Three bare motor phase pins on a 200 V supply pass through an earthed aluminium bracket, and this part is all that insulates them there. The pins are 1.2 mm thick and stand in a straight row, 3.2 mm apart.

Take the bracket's front face as datum; the stator's flat end lies against it. The slot for the pins has round ends. It is 4.2 mm wide and 10.6 mm long at a height of 3.8 mm, and narrows toward the datum by 2.5 degrees a side. The bracket's pocket floor lies at 3 mm, with a 0.8 mm corner radius, and a circuit board at 8 mm.

The part goes in from the rear. The pins stand out of the stator's end and come through from the front afterwards, and they must find their way through it blind. It has to stay put without glue at about 100 C. We build 20,000 motors a year.

Soft rubber can fill a drafted slot without gaps, and silicone stands the 100 C. It is compression-moulded and post-cured, with no carbon black, because carbon would make it conduct.

The bush copies the slot's 2.5 degree taper but is 0.2 mm wider, so pushing it in from the rear wedges it with 0.1 mm of squeeze a side. It is 4 mm long: it ends 3.8 mm above the datum, past the pocket's corner radius, and stands 0.2 mm proud in front, where the stator's end presses on it.

The holes are moulded at 1.3 mm, and each has a 0.5 mm deep funnel on the side where the pins enter. Rubber keeps its volume, so the squeeze in the slot closes the holes to about 1.1 mm, and they grip the 1.2 mm pins lightly. The pins then drag the bush toward the rear, out of its wedge, so a slotted tool must hold it from behind while they enter. At the slot's narrow end a pin is still 1.3 mm from the metal. The wide end makes a natural parting line.

The part in FreeCAD (millimetres):

```python
"""Phase bush. Wedges into the rear bracket's slot, presses on the stator's end, and keeps the phase pins off the metal"""

import FreeCAD as App
import Part
from FreeCAD import Vector
from math import cos, radians, sin, tan

CORE_DRAFT = 2.5
CAST_R = 0.8
LEAD_IN = 0.5
POCKET_FLOOR = 3
PHASE_R = 19.7
PHASE_ANGLE = 125
PHASE_PITCH = 3.2
PHASE_PIN = 1.2
PHASE_SLOT = 4.2
SQUEEZE = 0.2


def polar(r, angle):
    return r * cos(radians(angle)), r * sin(radians(angle))


def turned_by(angle, u, v):
    """The point that lies u out along a spoke at that angle, and v to its left."""
    (ux, uy), (vx, vy) = polar(u, angle), polar(v, angle + 90)
    return ux + vx, uy + vy


PHASES = [turned_by(PHASE_ANGLE, PHASE_R, k * PHASE_PITCH) for k in (-1, 0, 1)]


def slot_wire(r, z):
    """The outline around the three phases at height z, r away from their centre line."""
    def point(u, v):
        x, y = turned_by(PHASE_ANGLE, PHASE_R + u, v)
        return Vector(x, y, z)

    p = PHASE_PITCH
    return Part.Wire([
        Part.LineSegment(point(r, -p), point(r, p)).toShape(),
        Part.Arc(point(r, p), point(0, p + r), point(-r, p)).toShape(),
        Part.LineSegment(point(-r, p), point(-r, -p)).toShape(),
        Part.Arc(point(-r, -p), point(0, -p - r), point(r, -p)).toShape(),
    ])


def phase_slot(width, end):
    """The slot from the pocket's floor to z = end, its walls leaning in by the draft angle."""
    start = POCKET_FLOOR + CAST_R
    lean = abs(end - start) * tan(radians(CORE_DRAFT))
    return Part.makeLoft([slot_wire(width / 2 - lean, end), slot_wire(width / 2, start)], True, True)


hole = PHASE_PIN / 2 + 0.05
part = phase_slot(PHASE_SLOT + SQUEEZE, -SQUEEZE)
for x, y in PHASES:
    part = part.cut(Part.makeCylinder(hole, POCKET_FLOOR + CAST_R + SQUEEZE + 2, Vector(x, y, -SQUEEZE - 1)))
for x, y in PHASES:
    part = part.cut(Part.makeCone(hole + 0.3, hole, LEAD_IN, Vector(x, y, -SQUEEZE)))

result = part.removeSplitter()
Part.show(result)
```
